Seen from behind the robot; x from its middle, z from the floor, depth y backward.
- Gives a hinged door something to shut against, round a recess with connectors. A fixed panel above the door lies on the same face, at y = 300.
- Behind it, at y = 298: two posts with M4 nuts at x = ±67, z = 157 and 228, and below them two plate ends from x = 60 to 72 on each side, z = 47 to 143.
- The same screws hold the fixed panel.
- The recess is 120 wide outside, its sill at z = 56.
- Hinge nuts stand 4 mm inward from y = 300 at x = ±29 and ±49, z = 153.5.
- Skirts beside it end at x = ±74.5; a deck is at z = 246 and the underside at z = 43.
- Load: a door pushed shut by hand.
- 30 a year, indoors.

With 2 mm between posts and door, a flat sheet fills the depth exactly and lies flush with the skirts. I cut it by laser from 5052 and paint it; nothing needs bending.

The outside is 148 x 202.5, which leaves a 0.5 seam at the skirts and the deck. The window is 120 wide, as the recess is, and starts at its sill. That leaves 14 mm at each side and 13 below for the door to rest on.

The window can't stop at the door's upper edge, because the hinge nuts stand inward above it. I run it up to z = 232, behind the fixed panel, with a 13.5 border at the top.

Four 4.5 holes in the side strips share the panel's screws, with 4.75 of metal on each side. Below them the frame has no screws, but the plate ends back it up, and the door only presses inward.

The part in build123d (millimetres):

```python
"""Door frame. Flush with the skirts; rear panel and door lie on it, and the panel's screws hold it.

It lies in XY: y is the height over the floor, and z runs backward from the posts' face (y = 298 in the brief).
"""

from build123d import *

SHEET = 2
FRAME = 12  # thickness of the frame under the deck's sheet
Z_UNDER = 43
Z_DECK = 260
Z_LOWER_FRAME = Z_DECK - SHEET - FRAME
SEAM = 0.5  # between panels, and wherever a cut edge must stay clear
REAR_PANEL_X, REAR_SCREW_X, REAR_SCREWS_Z = 74, 67, (157, 228)
DOOR_X = 60
Z_SILL = 56
FRAME_WINDOW_TOP = 232  # the door's frame runs up behind the rear panel
CLEAR = {3: 3.4, 4: 4.5, 5: 5.5, 6: 6.6}


def outline(points, r=0, plane=Plane.XY):
    """A closed outline; a point's third number is the radius of that corner."""
    with BuildSketch() as sketch:
        Polygon(*[p[:2] for p in points], align=None)
        for p in points:
            if radius := p[2] if len(p) > 2 else r:
                fillet(sketch.vertices().sort_by_distance((*p[:2], 0))[0], radius)
    face = sketch.face()
    return plane * (face if face.normal_at().Z > 0 else -face)


def panel(x0, x1, y0, y1, r=0):
    return outline([(x0, y0), (x1, y0), (x1, y1), (x0, y1)], r)


def holes(d, places, depth=None):
    """Through holes at points of the XY plane, or holes of a depth under places."""
    with Locations(*places):
        Hole(d / 2, depth)


REAR_SCREWS = [(s * REAR_SCREW_X, z) for z in REAR_SCREWS_Z for s in (-1, 1)]

with BuildPart() as part:
    extrude(panel(-REAR_PANEL_X, REAR_PANEL_X, Z_UNDER, Z_LOWER_FRAME - SEAM, 1), SHEET)
    extrude(panel(-DOOR_X, DOOR_X, Z_SILL, FRAME_WINDOW_TOP, 1), SHEET, mode=Mode.SUBTRACT)
    holes(CLEAR[4], REAR_SCREWS)

result = part.part
```
